- Job: the lower, tension side of a welded box girder in a 20 t rail cart.
- Datum: the girder's mid-length and the wheels' middle plane.
- Two webs, 15 mm thick, stand on it with their outer faces at ±125 mm.
- Its ends butt against upright wheel-seat plates at ±1210 mm.
- Wheels of 380 mm diameter, 110 mm wide, are centred at ±1350 mm, 35 mm above its top face. They must turn freely.
- Bracing plates, 15 mm thick, are welded beneath it, from 125 to 140 mm off the middle plane on both sides.
- On the outer side, lifting plates stand on it at ±1035 mm and reach 60 mm beyond the web.
- Load: 80 kN tension at mid-length, less toward the ends.
- Dusty workshops; 240 a year.

The plate has to close the box, carry 80 kN and leave room for a wheel at each end. I cut it by laser from 15 mm S235, 340 mm wide and 2420 mm long.

It is offset from the wheels' plane. The outer ledge is 60 mm wide, to carry the lifting plates' feet. The inner one needs only 30 mm, enough for a 15 mm bracing plate and its weld.

Each wheel reaches past the end of the plate, so both ends have a slot 124 mm wide and 60 mm deep. That leaves 7 mm at each side of the rim and about 13 mm ahead of the flange. The slots' inner corners are rounded to 10 mm, since a sharp corner in a tension plate starts cracks.

The stress is 80,000/(340 × 15) = 16 MPa. Even if the full tension reached a slot, the 216 mm left there would see 25 MPa.

CAD program (CadQuery, mm):

```python
"""Bottom flange."""

import cadquery as cq

WHEELBASE = 2700
WHEEL_X = 745
AXLE_Y = WHEELBASE / 2
PLATE_T = 15
FLANGE_IN, FLANGE_OUT = 590, 930
NOTCH = 125
SEAT_Y = AXLE_Y - NOTCH - PLATE_T
WHEEL_SLOT = 124
BELLY_SLOT = 60


def make_bottom_flange():
    flange = (
        cq.Workplane("XY")
        .center((FLANGE_IN + FLANGE_OUT) / 2 - WHEEL_X, 0)
        .rect(FLANGE_OUT - FLANGE_IN, 2 * SEAT_Y)
        .extrude(PLATE_T)
    )
    slots = (  # room for the wheels
        cq.Workplane("XY")
        .pushPoints([(0, SEAT_Y), (0, -SEAT_Y)])
        .rect(WHEEL_SLOT, 2 * BELLY_SLOT)
        .extrude(PLATE_T)
        .edges("|Z")
        .fillet(10)
    )
    return flange.cut(slots)


result = make_bottom_flange()
```
